Design the bearing for a tilting table's trunnion. It goes into a steel housing 60 mm wide and 96 mm across round its 70 H7 bore, which is chamfered on the side facing the table. The journal is 59.8 mm in diameter. On the table side its collar, 104 mm across, has its face 3.5 mm from the housing; on the other side a cap turns 0.5 mm from the housing.

The load is up to 19 kN, radial, with light side thrust against the collar. The journal swings through about 120 degrees at 0.4 rpm, many times a shift. A grease nipple enters the housing radially at mid-width, 110 degrees round from the foot's long direction.

Grinding dust is everywhere, and the owner should be able to replace the part. We build 240 a year.

Slow swinging under a heavy load suits a greased bronze bush better than rollers, which would hardly turn. I turn it from phosphor bronze tube.

The sleeve fills the housing's 60 mm, and a 3 mm flange, 84 mm across, takes the thrust and leaves 0.5 mm to the collar. With chamfers and groove taken off, 56 mm of length carries: 19,000 / (60 x 56) = 5.7 MPa, which is mild for bronze at this speed.

The outside is 70.09 mm, a press fit in the 70 mm bore. Pressing closes the 60 mm bore by about 0.07, so some 0.13 mm of running play remains on the journal.

A groove 5 mm wide and 1 mm deep runs round the middle of the bore. A 4 mm hole feeds it from the nipple, so fresh grease spreads all round and pushes dust out at both ends.

The part in build123d (millimetres):

```python
"""Bush."""

import math
from build123d import *

LEAD_IN = 1  # chamfer where the bush enters the housing, and where the journal enters the bush
SEAT_W = 60


def polar(r, angle):
    return r * math.cos(math.radians(angle)), r * math.sin(math.radians(angle))


JOURNAL_D = 60
BUSH_D = 70
BUSH_TIGHT = 0.09
BUSH_FLANGE_D = 84
BUSH_FLANGE_T = 3
GROOVE_W = 5
GROOVE_DEPTH = 1
HOUSING_D = 96
NIPPLE_ANGLE = 110


def rod(d, z0, z1, mode=Mode.ADD):
    with Locations((0, 0, (z0 + z1) / 2)):
        Cylinder(d / 2, abs(z1 - z0), mode=mode)


def hole(d, z0, z1):
    rod(d, z0, z1, Mode.SUBTRACT)


def facing(origin, z_dir, x_dir=None):
    return Plane(origin=origin, z_dir=z_dir, x_dir=x_dir).location


def rounded(*points):
    """A polygon; a third number rounds that corner."""
    with BuildSketch() as sketch:
        Polygon(*[p[:2] for p in points], align=None)
        for x, y, r in (p for p in points if len(p) == 3):
            fillet(sketch.vertices().sort_by_distance((x, y, 0))[0], r)
    face = sketch.face()
    return face if face.normal_at().Z > 0 else -face


def chamfered(profile):
    """Points (diameter, z) as (radius, z); a third number chamfers that corner."""
    points, out = [Vector(p[0] / 2, p[1]) for p in profile], []
    for k, (p, given) in enumerate(zip(points, profile)):
        near = (points[k - 1], points[(k + 1) % len(points)])
        out += [p + (q - p).normalized() * given[2] for q in near] if len(given) == 3 else [p]
    return [(p.X, p.Y) for p in out]


def half_section(profile):
    return Plane.XZ * rounded(*chamfered(profile))


NIPPLE_SEAT = facing((*polar(HOUSING_D / 2, NIPPLE_ANGLE), SEAT_W / 2), (*polar(1, NIPPLE_ANGLE), 0))
BUSH_END = SEAT_W + BUSH_FLANGE_T
BUSH = [(JOURNAL_D, 0, LEAD_IN / 2), (BUSH_D + BUSH_TIGHT, 0, LEAD_IN), (BUSH_D + BUSH_TIGHT, SEAT_W), (BUSH_FLANGE_D, SEAT_W),
        (BUSH_FLANGE_D, BUSH_END), (JOURNAL_D, BUSH_END, LEAD_IN)]
GREASE_D = 4

with BuildPart() as bush:
    revolve(half_section(BUSH))
    hole(JOURNAL_D + 2 * GROOVE_DEPTH, (SEAT_W - GROOVE_W) / 2, (SEAT_W + GROOVE_W) / 2)
    with Locations(NIPPLE_SEAT):
        hole(GREASE_D, 0, -HOUSING_D / 4)

result = bush.part
```
